A floor-marking robot for building sites blows its warm air out through upright slots in its rear wall, and needs a cover that keeps splashes out and holds a filter mat on the slots. From the middle of the slot field, the slots reach 74 mm to each side and 22 mm up and down; the foam mat, 156 x 52 x 4 mm, is centred on them, and the 2 mm wall has an M3 thread 83 mm to each side at mid-height. Two fans deliver at most 22 m³/h together, the cover may stand out 20 mm from the wall, and 20 are needed a year.

Splashes come from above and behind, so the hood is closed there and opens only downward. It is 176 x 62 mm and 14 mm deep, printed in PA12 from powder, because pocket, ribs and openings then come in one piece without a tool.

The mat lies in a pocket 3 mm deep. As it is 4 mm thick, four ribs of 1.5 mm press it against the wall, and it stands on a sill 5 mm high. The ribs part the space behind the mat into five ducts, each with a mouth of 29.7 x 7.5 mm: 1,110 mm² in all. At the fans' full 22 m³/h the air leaves at 5.5 m/s; that is brisk, and the price of a shallow hood.

The front is 1.5 mm thick. At both ends the hood is solid, 10 mm wide, with the screw heads sunk to a seat 3 mm thick.

The model, in CadQuery:

```python
"""Vent hood. It is open only downward; its ribs hold the filter mat on the slots.

The wall's outer face is y = 0, and the hood stands out toward -y. z runs up from the wall's lower edge: the middle of the slot field is at x = 0, z = 60.
"""

import cadquery as cq

VENT_Z = 60
HOOD, VENT_MAT, HOOD_SCREWS = (176, 62, 14), (156, 52, 4), [(-83, VENT_Z), (83, VENT_Z)]
SHELL_T, SHELL_SEAT = 1.5, 3  # the wall of a printed cover, and what its screws hold down
CLEARANCE = {2: 2.4, 2.5: 2.9, 3: 3.4, 4: 4.5, 5: 5.5, 6: 6.6}

(wide, high, deep), (mat_w, mat_h, mat_t) = HOOD, VENT_MAT

hood = (
    cq.Workplane("XZ", origin=(0, 0, VENT_Z))
    .rect(wide, high)
    .extrude(deep)
    .edges("|Y")
    .fillet(3)
)
hood = hood.cut(cq.Workplane("XZ", origin=(0, 0, VENT_Z)).rect(mat_w, mat_h).extrude(mat_t - 1))

for tall, start in ((mat_h, mat_t - 1), (high, mat_t + 1)):  # the mat stands on a sill
    hood = hood.cut(
        cq.Workplane("XZ", origin=(0, -start, VENT_Z + (mat_h - tall) / 2))
        .rarray(mat_w / 5, 1, 5, 1)
        .rect(mat_w / 5 - SHELL_T, tall)
        .extrude(deep - SHELL_T - start)
    )

hood = (
    hood.faces("<Y")
    .workplane(origin=(0, 0, 0))
    .pushPoints(HOOD_SCREWS)
    .cboreHole(CLEARANCE[3], 6.4, deep - SHELL_SEAT)
)

result = hood
```
